The two halves of a plastic timer case must be sealed against damp, for years and through repeated openings. Here is the joint, with x across and y up.

The case outline has its corners at (±36, 0), (±40, 17), (±61.5, 25), (±78, 93) and (±38, 106). The rear half has a flat flange from 1.8 mm inside this outline to 3.7 mm outside it, and the gasket is glued there. The front half closes to 3.1 mm from the flange. It carries a ridge about 1 mm wide at its tip, which comes to 1.9 mm from the flange.

The gasket also pushes the front half against a flat sliding latch. This push must keep the latch from creeping, yet let a thumb slide it. Allow up to 0.45 mm for flexing of the case and creep of the gasket. 300 a year.

The thickness is the real decision. With the ridge 1.9 mm from the flange, a 2 mm sheet would be squeezed by 0.1 mm, and flexing and creep would open it. A 4 mm sheet would also be pressed by the whole flat face at 3.1 mm, and the latch would go hard. At 3 mm only the ridge presses, by 1.1 mm, and at least 0.65 mm remains.

The material is soft closed-cell EPDM sponge, which takes a squeeze of over a third under a narrow ridge and does not soak up water. I expect 45 to 70 N to close the case; this is to be tested.

The ring covers the full flange, 5.5 mm wide, so it can be laid on by eye and is stiff enough to handle. It is die-cut from sheet in one piece, without a joint that could leak. Its corners are rounded, 3 mm outside and 2 mm inside.

The part in FreeCAD (millimetres):

```python
"""Case gasket."""

import FreeCAD as App
import Part
from FreeCAD import Vector


def both(half):
    """The corners of a right half, then their mirror images."""
    return half + [(-x, y) for x, y in reversed(half) if x]


WALL = 2.5
LIP = 3
CASE = both([(36, 0), (40, 17), (61.5, 25), (78, 93), (38, 106)])
GASKET_T = 3


def grown(corners, by):
    """The corners of an anticlockwise polygon whose sides have moved out."""
    points, moved = [Vector(x, y, 0) for x, y in corners], []
    for a, b, c in zip(points[-1:] + points, points, points[1:] + points[:1]):
        m, n = ((q - p).normalize().cross(Vector(0, 0, 1)) for p, q in ((a, b), (b, c)))
        moved.append(b + (m + n) * (by / (1 + m.dot(n))))
    return moved


def plate(points, radius):
    """A plate as thick as the gasket, with its upright edges rounded."""
    outline = Part.makePolygon(points + points[:1])
    solid = Part.Face(outline).extrude(Vector(0, 0, GASKET_T))
    upright = [e for e in solid.Edges if e.BoundBox.ZLength > GASKET_T / 2]
    return solid.makeFillet(radius, upright)


RIM_OUT, RIM_IN = grown(CASE, LIP + 0.7), grown(CASE, 0.7 - WALL)

opening = plate(RIM_IN, 2)

gasket = plate(RIM_OUT, 3).cut(opening)

result = gasket
Part.show(result)
```
